Housing for a cassette holder's tilt drive. Origin: pivot; X up, Y rearward; depth square to both, from the covered face toward the scanner.

- Scanner face, depth 70: M5 at X −271.5/−154.5, Y −148/−28; 4 mm pins at X −229/−151, Y −58.
- Pivot bearings: 37 × 18, rear face 45 deep; retainer M3 at R23.5, 45° from X; 4 mm stop pin at X −28.
- Gearbox (−126, −88), 25–65 deep, X −157 to −91, Y −136 to −57, its nose down to X −172 at Y −136 to −106 only, with a 26 mm motor downward at Y −121, 49 deep, to X −259: M4 at ±25/±18.5, 3 mm pins 0/±19.
- Belt, 7–23 deep, joins both; 59 across at pivot. Idler (−42, −57), screw (−44.6, −59.3).
- Switches, 5 deep: M2 at R31.5, ±3, on 199° and 243°.
- Board: M3, 62 × 42 about (−201, −71).
- Foot connector: X −284, Y −88, 36 deep; 28.8 × 12, screws 33.3 apart.

Behind depth 49, the holder sinks to X −60 in front and sweeps R66.5 about the pivot; leave fingers 25. Flush covers follow your design. Load: 5 N m, plus 3.5 kg 148 deeper than the bearings. 120 yearly.

At 120 a year I mill this from one block of 6061-T6, so bearing, gearbox and scanner faces share their datums without a casting's tooling.

The lower part is 70 mm thick and 140 wide, to hold motor and gearbox. Its top slants off behind, and stays 25 mm from the holder. From there a 40 mm dog-leg runs to the pivot and passes the holder with 9 mm to spare; a boss thickens it to 45 for the bearings.

The bearing seat is bored from behind against a lip, with 0.2 mm for a shim. Front pockets step down with their contents: 25 mm for the belt, 36 in the leg, 65 for the drive, which leaves 5 mm behind the gearbox. Side walls are 9 mm, thinning to 3.4 round the pivot pulley, 3.5 on top of the thick part and 5 on its slant, and main pocket corners R7.5 so that a stiff cutter reaches the floor.

The connector's room opens at the back, where the scanner closes it. A post between the belt's runs carries the switches.

The part in CadQuery (millimetres):

```python
"""Casing body. The covered face is Z = 0, and depths run toward -Z."""

import math
import cadquery as cq

PIVOT_OFF = 58
PITCH = {2: 0.4, 2.5: 0.45, 3: 0.5, 4: 0.7, 5: 0.8, 6: 1}
CLEAR = {2: 2.4, 2.5: 2.9, 3: 3.4, 4: 4.5, 5: 5.5}
TIGHT = -0.02
SLIP = 0.02
SHIM_T = 0.2
LEAD_IN = 0.5
EDGE = 0.5
B_PIVOT = (20, 37, 9)
FOOT, CASING_W, CASING_MID = -284, 140, -88
CASING_FRONT, CASING_REAR = CASING_MID - CASING_W / 2, CASING_MID + CASING_W / 2
KNEE, KNEE_ANGLE, SHIN_ANGLE, TIP_R = -106, 33, 57.5, 34
KNEE_R, SHIN_R, CROWN_R = 12, 16, 8
LEG_T, BASE_T, BOSS_T, BOSS_R = 40, 70, 45, 33  # dog-leg, straight part and bearing boss
BASE_TOP, BASE_SLANT = -86.5, -130  # the thick part ends at X, and at X + Y, 25 short of the holder: no finger is crushed (ISO 13854)
RIM = 1.7
COVER_T = 4
COVER_R = 2
LOWER_SEAM = -247.5
WALL, POCKET_R, POCKET_START = 9, 7.5, -243
PULLEY_FLOOR, LEG_FLOOR, BASE_FLOOR, PULLEY_ROOM, IDLER_ROOM = 25, 36, 65, 30.6, 16
DRIVE_END, DRIVE_WALL = -90, 5
FOOT_WALL, FOOT_ROOM, FOOT_SKIN = 7, (40, 100), 6  # room for the connector and the motor's tail, behind the front skin
BOLT_X, BOLT_SPAN, BOLT_SINK, BOLT_D = (-271.5, -154.5), 120, 43, 10
BOLTS = [(x, CASING_MID + side * BOLT_SPAN / 2) for x in BOLT_X for side in (-1, 1)]
CASING_DOWELS = [(x, -PIVOT_OFF) for x in (-229, -151)]  # on the scanner's centre line, so that they serve either hand of arm
SCREW_INSET = 5
LEG_ANGLE = 221  # from the pivot down the dog-leg, between the belt's runs
POST_REACH, POST_W, POST_TOP, POST_CLEAR, POST_SLOT = 38, 36, 5, 29, (6.5, 14)  # carries the limit switches
LIMIT_R = 19
LIMIT_SPREAD = 22
STOP_R, STOP_ANGLE, STOP_PIN, STOP_LET_IN = 28, 180, (4, 16), 7  # the fixed stop pin
WHEEL_AT, IDLER_AT, IDLER_THROW = (-126, -88), (-42, -57), 3.5  # the eccentric sets the belt's path from 454.2 to 456.4
PIVOT_SEAT = BOSS_T - 2 * B_PIVOT[2]
PIVOT_LIP_D = 33
RETAINER_SCREW_R = 23.5
HOUSING_SCREWS = [(x, y) for x in (-25, 25) for y in (-18.5, 18.5)]
HOUSING_DOWELS = [(0, -19), (0, 19)]
TILT_BOARD_HOLES = (62, 42)
TILT_BOARD_AT = (-201, -71)
SWITCH_SCREWS = [(12.5, -3), (12.5, 3)]
DSUB_A = (33.3, 28.8, 12)
DSUB_R = 3.2
TILT_PLUG_DEEP = 36


def polar(r, angle, about=(0, 0)):
    return about[0] + r * math.cos(math.radians(angle)), about[1] + r * math.sin(math.radians(angle))


def deep(depth):
    return cq.Workplane("XY", origin=(0, 0, -depth))


def above(points, z):
    return [cq.Location((x, y, z)) for x, y in points]


def below(points, z):
    return [cq.Location((x, y, z), (1, 0, 0), 180) for x, y in points]


def grid(size, about=(0, 0)):
    return [(about[0] + i * size[0] / 2, about[1] + j * size[1] / 2) for i in (-1, 1) for j in (-1, 1)]


def rounded_polygon(points):
    """A wire through (x, y) or (x, y, corner radius)."""
    corners, runs, edges = [cq.Vector(p[0], p[1], 0) for p in points], [], []
    for k, p in enumerate(points):
        here, r = corners[k], p[2] if len(p) > 2 else 0
        a, b = (corners[k - 1] - here).normalized(), (corners[(k + 1) % len(points)] - here).normalized()
        half = math.acos(a.dot(b)) / 2
        reach = r / math.tan(half)
        runs.append((here + a * reach, here + (a + b).normalized() * (r / math.sin(half) - r), here + b * reach) if r else (here,))
    for a, b in zip(runs, runs[1:] + runs[:1]):
        if len(a) > 1:
            edges.append(cq.Edge.makeThreePointArc(*a))
        if (a[-1] - b[0]).Length > 1e-6:
            edges.append(cq.Edge.makeLine(a[-1], b[0]))
    return cq.Wire.assembleEdges(edges)


def belt_line(wheels):
    """A line that runs anticlockwise round (x, y, r)."""
    pairs, edges = list(zip(wheels, wheels[1:] + wheels[:1])), []
    normals = [math.degrees(math.atan2(b[1] - a[1], b[0] - a[0]) - math.asin((b[2] - a[2]) / math.dist(a[:2], b[:2]))) - 90 for a, b in pairs]
    for k, (a, b) in enumerate(pairs):
        turn = (normals[k] - normals[k - 1]) % 360
        edges.append(cq.Edge.makeThreePointArc(*(cq.Vector(*polar(a[2], normals[k - 1] + turn * t, a)) for t in (0, 0.5, 1))))
        edges.append(cq.Edge.makeLine(cq.Vector(*polar(a[2], normals[k], a)), cq.Vector(*polar(b[2], normals[k], b))))
    return cq.Wire.assembleEdges(edges)


def outline(points):
    return cq.Sketch().face(rounded_polygon(points))


def turned(profile):
    """A solid of revolution about Z from (diameter, z)."""
    points = [(d / 2, z) for k, (d, z) in enumerate(profile) if (d, z) != profile[k - 1]]
    return cq.Workplane("XZ").polyline(points).close().revolve(360, (0, 0, 0), (0, 1, 0)).val()


def bore(d, depth, lead=0):
    """A hole with a flat floor, and a lead-in if something is fitted into it."""
    return turned([(0, 0), (d + 2 * lead, 0), (d, -lead), (d, -depth), (0, -depth)])


def blind(d, depth):
    """A reamed dowel hole that ends in the drill's point."""
    return turned([(0, 0), (d + 0.6, 0), (d, -0.3), (d, -depth), (d - 0.2, -depth), (d - 0.2, -depth - 0.6), (0, -depth - 0.6 - 0.3 * (d - 0.2))])


def tapped(d, depth):
    """A blind thread, drilled three pitches deeper."""
    core, end = d - PITCH[d], depth + 3 * PITCH[d]
    return turned([(0, 0), (d, 0), (d, -depth), (core, -depth), (core, -end), (0, -end - 0.3 * core)])


def at(places, tool):
    return cq.Compound.makeCompound([tool.moved(place) for place in places])


def casing_edge(inset=0, start=FOOT, least=1):
    """The dog-leg's corners, `inset` inside its outline; it starts at X = start, and no outer corner is tighter than `least`."""
    front, rear, top = CASING_FRONT + inset, CASING_REAR - inset, TIP_R - inset
    shin, knee = math.radians(SHIN_ANGLE), math.radians(KNEE_ANGLE)
    on_shin = lambda y: (top + y * math.cos(shin)) / math.sin(shin)
    knee_x = KNEE + inset * math.tan(knee / 2)
    return [(start, front, least), (on_shin(front), front, max(SHIN_R - inset, least)), (on_shin(top), top, top),
            (knee_x + (top - rear) / math.tan(knee), top, max(CROWN_R - inset, least)), (knee_x, rear, KNEE_R + inset), (start, rear, least)]


def drive_edge(inset=0):
    """All that lies below the step on the casing's back."""
    slant = BASE_SLANT - inset * math.sqrt(2)
    end = DRIVE_END if inset else BASE_TOP
    return [(FOOT - 10, CASING_FRONT - 10), (end, CASING_FRONT - 10), (end, slant - end), (slant, 0), (FOOT - 10, 0)]


SHIN_FOOT = polar(TIP_R - SCREW_INSET, SHIN_ANGLE - 90)
COVER_ROWS = (CASING_FRONT + SCREW_INSET, CASING_REAR - SCREW_INSET)
LOWER_SCREWS = [(x, y) for x in (-230, -130) for y in COVER_ROWS]
UPPER_SCREWS = [*[(-108.5, y) for y in COVER_ROWS], *[polar(-run, SHIN_ANGLE, SHIN_FOOT) for run in (109.5, 26.5)],
                polar(83.5, KNEE_ANGLE, polar(SCREW_INSET, KNEE_ANGLE - 90, (KNEE, CASING_REAR)))]
RETAINER_SCREWS = [polar(RETAINER_SCREW_R, 45 + 90 * k) for k in range(4)]
STOP_AT = polar(STOP_R, STOP_ANGLE)
TILT_LIMITS = [cq.Location((0, 0, 0), (0, 0, 1), LEG_ANGLE + side * LIMIT_SPREAD) * cq.Location((LIMIT_R, 0, -POST_TOP))
               for side in (-1, 1)]  # load end, level end
IDLER_SCREW = polar(IDLER_THROW, LEG_ANGLE, IDLER_AT)
TILT_PLUG = cq.Plane(origin=(FOOT, CASING_MID, -TILT_PLUG_DEEP), xDir=(0, 1, 0), normal=(-1, 0, 0))
TILT_STANDOFFS = above(grid(TILT_BOARD_HOLES, TILT_BOARD_AT), -BASE_FLOOR)


def holes_on(places, holes):
    return [place * cq.Location((x, y, 0)) for place in places for x, y in holes]


def in_gearbox(points):
    return [(WHEEL_AT[0] + x, WHEEL_AT[1] + y) for x, y in points]


body = (
    cq.Workplane("XY")
    .placeSketch(outline(casing_edge()))
    .extrude(-LEG_T)
    .faces(">Z")
    .edges()
    .chamfer(EDGE)
)
base = outline(casing_edge()).face(rounded_polygon(drive_edge()), mode="i")
body = body.union(deep(LEG_T).placeSketch(base).extrude(LEG_T - BASE_T))
body = body.union(deep(LEG_T).circle(BOSS_R).extrude(LEG_T - BOSS_T))

# recess for both covers; its two corners at the foot are round
body = body.cut(deep(0).placeSketch(outline(casing_edge(RIM, LOWER_SEAM, COVER_R))).extrude(-COVER_T))

# belt room, with the post of the limit switches left standing between the belt's runs
bolt_walls = [cq.Location((x, y, 0), (0, 0, 1), turn) for (x, y), turn in zip(BOLTS[2:], (-90, 90))]
beside_bolts = cq.selectors.BoxSelector((BOLT_X[1] - WALL, CASING_FRONT, -1), (BOLT_X[1] + WALL, CASING_REAR, 1))
room = (
    outline(casing_edge(WALL, POCKET_START, POCKET_R))
    .push(bolt_walls)
    .circle(WALL, mode="s")
    .reset()
    .vertices(beside_bolts)
    .fillet(POCKET_R)
    .reset()
)
post = (
    cq.Sketch()
    .push([polar(POST_REACH / 2, LEG_ANGLE)])
    .rect(POST_REACH, POST_W, angle=LEG_ANGLE)
    .reset()
    .circle(POST_CLEAR, mode="s")
    .reset()
    .vertices()
    .fillet(1)
    .reset()
)
wheels = cq.Sketch().face(belt_line([(0, 0, PULLEY_ROOM), (*IDLER_AT, IDLER_ROOM)]))
body = body.cut(deep(0).placeSketch(room).extrude(-PULLEY_FLOOR))
body = body.cut(deep(0).placeSketch(wheels).extrude(-PULLEY_FLOOR))
body = body.union(deep(POST_TOP).placeSketch(post).extrude(POST_TOP - PULLEY_FLOOR))
body = body.cut(
    deep(0)
    .transformed(rotate=(0, 0, LEG_ANGLE))
    .center(POST_REACH - 6, 0)
    .rect(20, POST_SLOT[0])
    .extrude(-POST_SLOT[1])
)
leg = (
    room.copy()
    .rect(2 * POST_REACH, 200, angle=LEG_ANGLE, mode="s")
    .reset()
    .vertices(cq.selectors.DirectionMinMaxSelector(cq.Vector(*polar(1, LEG_ANGLE)), directionMax=False))
    .fillet(POCKET_R)
    .reset()
)
body = body.cut(deep(0).placeSketch(leg).extrude(-LEG_FLOOR))

# room for motor, worm housing and board
drive = (
    outline([(POCKET_START, CASING_FRONT + WALL), (DRIVE_END, CASING_FRONT + WALL), drive_edge(DRIVE_WALL)[2],
             (drive_edge(DRIVE_WALL)[3][0] - CASING_REAR + WALL, CASING_REAR - WALL), (POCKET_START, CASING_REAR - WALL)])
    .push(bolt_walls)
    .circle(WALL, mode="s")
    .reset()
    .vertices()
    .fillet(POCKET_R)
    .reset()
)
body = body.cut(deep(0).placeSketch(drive).extrude(-BASE_FLOOR))

# connector room, closed by the scanner's side plate
body = body.cut(
    deep(BASE_T)
    .center(FOOT + FOOT_WALL + FOOT_ROOM[0] / 2, CASING_MID)
    .rect(*FOOT_ROOM)
    .extrude(BASE_T - FOOT_SKIN)
    .edges("|Z")
    .fillet(POCKET_R)
)
body = body.cut(cq.Workplane(TILT_PLUG).rect(*DSUB_A[1:]).extrude(-FOOT_WALL).edges("|X").fillet(DSUB_R))
body = body.cut(at(holes_on([TILT_PLUG.location], [(-DSUB_A[0] / 2, 0), (DSUB_A[0] / 2, 0)]), bore(3, FOOT_WALL)))

# pivot bearing seat
body = body.cut(at(below([(0, 0)], -BOSS_T), bore(B_PIVOT[1], BOSS_T - PIVOT_SEAT + SHIM_T, LEAD_IN)))
body = body.cut(at(below([(0, 0)], -BOSS_T), bore(PIVOT_LIP_D, BOSS_T - PULLEY_FLOOR)))

body = body.cut(at(above(BOLTS, 0), bore(BOLT_D, BOLT_SINK)))
body = body.cut(at(above(BOLTS, 0), bore(CLEAR[5], BASE_T)))
body = body.cut(at(above(LOWER_SCREWS + UPPER_SCREWS, -COVER_T), tapped(2.5, 5.5)))
body = body.cut(at(holes_on(TILT_LIMITS, SWITCH_SCREWS), tapped(2, 4)))
body = body.cut(at(below(RETAINER_SCREWS, -BOSS_T), tapped(3, 8)))
body = body.cut(at(below([STOP_AT], -BOSS_T), blind(STOP_PIN[0] + TIGHT, STOP_LET_IN)))
body = body.cut(at(below(CASING_DOWELS, -BASE_T), bore(4 + SLIP, BASE_T - BASE_FLOOR, 0.3)))
body = body.cut(at(below([IDLER_SCREW], -LEG_T), bore(CLEAR[4], LEG_T - LEG_FLOOR)))
body = body.cut(at(below(in_gearbox(HOUSING_SCREWS), -BASE_T), bore(4, BASE_T - BASE_FLOOR)))
body = body.cut(at(below(in_gearbox(HOUSING_DOWELS), -BASE_T), bore(3 + SLIP, BASE_T - BASE_FLOOR)))
body = body.cut(at(TILT_STANDOFFS, bore(3, BASE_T - BASE_FLOOR)))

result = body
```
